A robot's drive motor ends in a brake and an encoder, which need a cover against clippings and knocks. Rain is not expected.

Heights are from the shoulder on the motor's end bell that the cover stands on.
- Bell: 72.6 mm across above the shoulder, end face at 29.
- Brake and encoder: 56 mm across, from 29 to 65; screw heads reach 68.
- Fixing: two M4 threads in the bell's end face, 32 mm from the axis, at 60° and 300°.
- Two brush holders, 16 mm round, stick out at height 9, at 90° and 270°. The cover goes on after them.
- Leads leave at 180°: one through a grommet for a 12 mm hole in a 2 mm wall, 16 mm over its rims, and one through a sleeve in an 8 mm hole.
- Quantity: 2 a year.

A cup with a side pocket and inner columns would need a complicated mould. For two a year I print it in PA12, which is tough enough for knocks.

The cup is 78 mm across and 73 mm high with a 2.5 mm wall. Its 73 mm bore centres on the bell, and its roof clears the screw heads by 2.5 mm.

Grommets need a flat wall, so a box 22 mm wide bulges 4 mm beyond the round at 180°. Its face is 2 mm thick, with the 12 mm hole at height 42 and the 8 mm hole at 61.5.

Two 9 mm columns carry the long M4 screws' pull down to the bell, so the roof isn't bent. They are set 0.8 mm further out than the screws; centred on them, they would run into the brake. Slots 20 mm wide, open at the rim, pass the brush holders with 2 mm to spare. Those gaps let some dust in.

CAD program (CadQuery, mm):

```python
"""Brake cap. The leads leave toward -x, which is inboard."""

import math
import cadquery as cq

CASE_FRONT = -83
WORM_TIP_Y = -24
MOTOR_D = 82
SHELL_BORE = 72
FLANGE_Z = 45.5
FLANGE_L = 27.5
FLANGE_T = 8
SPIGOT_D, SPIGOT_L = 40, WORM_TIP_Y - CASE_FRONT - FLANGE_Z
FLANGE = [(SPIGOT_D - 0.04, SPIGOT_L), (108, SPIGOT_L + FLANGE_T), (SHELL_BORE - 0.06, FLANGE_L)]
SHELL_Z, SHELL_L = FLANGE_Z + FLANGE[1][1], 82
BELL_Z, BELL_L, TIE_R, BRUSH_Z, HOLDER_D = SHELL_Z + SHELL_L - 4, 38, 32, 163, 16
BELL = [(SHELL_BORE - 0.06, 4), (MOTOR_D, 9), (72.6, BELL_L)]
BRAKE_Z = BELL_Z + BELL_L
CAP_SCREWS = (60, 300)
CAP_Z, CAP_D, CAP_L, CAP_WALL, BLISTER, CAP_LEADS = BELL_Z + BELL[1][1], 78, 73, 2.5, 43, (42, 61.5)
SIGNAL_HOLE = 8


def polar(r, degrees):
    return r * math.cos(math.radians(degrees)), r * math.sin(math.radians(degrees))


bore = CAP_D / 2 - CAP_WALL
blister = (BLISTER, 22, CAP_L - 3 - 31)
pocket = [a - b for a, b in zip(blister, (2, 4, 3))]

cap = (
    cq.Workplane("XY")
    .circle(CAP_D / 2)
    .extrude(CAP_L)
    .faces(">Z")
    .edges()
    .fillet(3)
    .union(cq.Workplane("XY", origin=(-blister[0], 0, 31)).box(*blister, centered=(False, True, False)))
    .cut(cq.Workplane("XY").circle(bore).extrude(CAP_L - CAP_WALL))
    .cut(cq.Workplane("XY", origin=(-pocket[0], 0, 33)).box(*pocket, centered=(False, True, False)))
)
cap = cap.union(
    cq.Workplane("XY", origin=(0, 0, BRAKE_Z - CAP_Z))
    .pushPoints([polar(TIE_R + 0.8, a) for a in CAP_SCREWS])
    .circle(4.5)
    .extrude(CAP_Z + CAP_L - BRAKE_Z - 1)
)
cap = cap.cut(
    cq.Workplane("XY")
    .pushPoints([polar(TIE_R, a) for a in CAP_SCREWS])
    .circle(2.25)
    .extrude(CAP_L)
)
cap = cap.cut(
    cq.Workplane("XZ")
    .slot2D(2 * (BRUSH_Z - CAP_Z) + HOLDER_D + 4, HOLDER_D + 4, 90)  # passes the brush holders
    .extrude(CAP_D, both=True)
)
for z, d in zip(CAP_LEADS, (12, SIGNAL_HOLE)):
    cap = cap.cut(cq.Workplane("YZ", origin=(-BLISTER, 0, z)).circle(d / 2).extrude(4, both=True))

result = cap
```
